A wearable toy hand has a moulded frame with a shallow round seat at each rear corner. This part closes the seat.

- Seat: 9.6 mm across at its floor and about 0.7 mm deep in a nearly flat rail top. The rail is only 7 mm wide: on the inner side the seat cuts about 3 mm deep into the foot of the arch over the wrist, and on the outer side a bevel leaves it without a wall for about 2 mm.
- In the middle of the seat's floor is a blind hole 3.4 mm deep. Four ribs in it leave 2.3 mm; between them it is 2.7 mm wide. The ribs may be crushed.
- Pushed in by hand, without tools or glue.
- It carries no working load, but children will pick at it, so it should offer no sharp edge.
- Nothing limits its height above the rail.
- Splashed with water and dropped in play.
- 200,000 a year.

The hole sets the peg: 2.4 mm across, so that it crushes each rib by 0.05 mm, and 3.2 mm long, so that the head seats before the peg reaches the bottom. A 0.3 mm chamfer starts it by hand.

The head is a 9 mm disc, which leaves 0.3 mm all round in the seat. It is 3.2 mm high and stands about 2.5 mm above the rail. Its upper edge slopes in by 0.8 mm, so a fingernail finds no sharp corner. Where the seat has no wall, the head's square lower edge lies 0.2 mm inside the edge of the floor, so a nail can't get under it once it is pushed home. A round recess 1 mm deep in the top leaves 2.2 mm over the peg.

ABS suits a press fit that gets knocked, and injection moulding makes head and peg in one shot. The mould parts at the head's underside, with the peg in one half and the head in the other, so it needs no slides.

The model, in FreeCAD:

```python
"""Plug."""

import FreeCAD as App
import Part
from FreeCAD import Vector

LEAD = 0.3  # lead-in chamfers
PEG = 2.4
PEG_LENGTH = 3.2
PLUG_D = 9
Y = Vector(0, 1, 0)

# Head, with a tapered recess in its end
head = Part.makeCone(PLUG_D / 2, PLUG_D / 2 - 0.1, 2.4, Vector(0, 0, 0), Y)
rim = Part.makeCone(PLUG_D / 2 - 0.1, PLUG_D / 2 - 0.9, 0.8, Vector(0, 2.4, 0), Y)
recess = Part.makeCone(2.3, 2.6, 1.0, Vector(0, 2.2, 0), Y)
piece = head.fuse(rim).cut(recess)

# Round peg with a lead-in chamfer at its end
peg = Part.makeCylinder(PEG / 2, 0.5 + PEG_LENGTH - LEAD, Vector(0, 0.5, 0), -Y)
tip = Part.makeCone(PEG / 2, PEG / 2 - LEAD, LEAD, Vector(0, LEAD - PEG_LENGTH, 0), -Y)

result = piece.multiFuse([peg, tip]).removeSplitter()
Part.show(result)
```
